Front guard of a 154 kg robot that drives at walking pace among people, pillars and door frames. Positions are from the guard's centre line, midway between its two supports.

- Supports: two 20 mm round steel stays from behind, 152 to either side, coped to suit the guard.
- Guard at least 500 mm of the front, with nothing sharp at the ends.
- Tyres stand behind the ends. Their front surface runs through these points: 265 out and 47 back, 280 out and 38 back, 300 out and 34 back. The tyres reach 379 out. Stay 10 mm clear.
- Worst knock: 3.1 kN midway between the stays. It may leave a bend but must not fold the guard.
- Outdoor use, 40 a year.

One bent steel tube gives a round face to whatever it hits and needs no joint between its supports. I choose S235 tube, 25 × 2.5. Its elastic modulus is 906 mm³, so over the 304 mm span it starts to bend at 4 × 235 × 906 / 304 = 2.8 kN. Its plastic modulus of 1,271 mm³ puts folding at 3.9 kN. The worst knock lies between the two: the tube takes a set and can be replaced.

The ends sweep back by 42°, so a door frame slides off the guard instead of catching on its end. It is not yet past the robot: the tyres stand some 110 mm further out than the guard, and the frame meets them next. Each leg is 42 long to the bend's corner. That makes the guard about 540 wide and keeps the bare tube some 15 mm off the tyres, which leaves room for 3 mm end plugs. Both bends have a 50 mm centre-line radius, twice the diameter, which suits a mandrel bender. The stays are welded on.

The model, in CadQuery:

```python
"""Bumper."""

import math
import cadquery as cq

BUMPER_D = 25
BUMPER_HALF = 230
BUMPER_ANGLE = 42
BUMPER_R = 50
BUMPER_LEG = 42  # short enough to keep 10 mm off the tyres' lugs
BUMPER_WALL = 2.5
BUMPER_TIP = (BUMPER_HALF + BUMPER_LEG * math.cos(math.radians(BUMPER_ANGLE)), BUMPER_LEG * math.sin(math.radians(BUMPER_ANGLE)))

# each bend starts and ends this far from its corner
bend = BUMPER_R * math.tan(math.radians(BUMPER_ANGLE / 2))
bend_x = BUMPER_HALF + bend * math.cos(math.radians(BUMPER_ANGLE))
bend_y = bend * math.sin(math.radians(BUMPER_ANGLE))

path = (
    cq.Workplane("XY")
    .moveTo(-BUMPER_TIP[0], BUMPER_TIP[1])
    .lineTo(-bend_x, bend_y)
    .tangentArcPoint((-BUMPER_HALF + bend, 0), relative=False)
    .lineTo(BUMPER_HALF - bend, 0)
    .tangentArcPoint((bend_x, bend_y), relative=False)
    .lineTo(*BUMPER_TIP)
)

tube_end = cq.Plane(
    origin=(-BUMPER_TIP[0], BUMPER_TIP[1], 0),
    xDir=(0, 0, 1),
    normal=(math.cos(math.radians(BUMPER_ANGLE)), -math.sin(math.radians(BUMPER_ANGLE)), 0),
)

bumper = (
    cq.Workplane(tube_end)
    .circle(BUMPER_D / 2)
    .circle(BUMPER_D / 2 - BUMPER_WALL)
    .sweep(path)
)

result = bumper
```
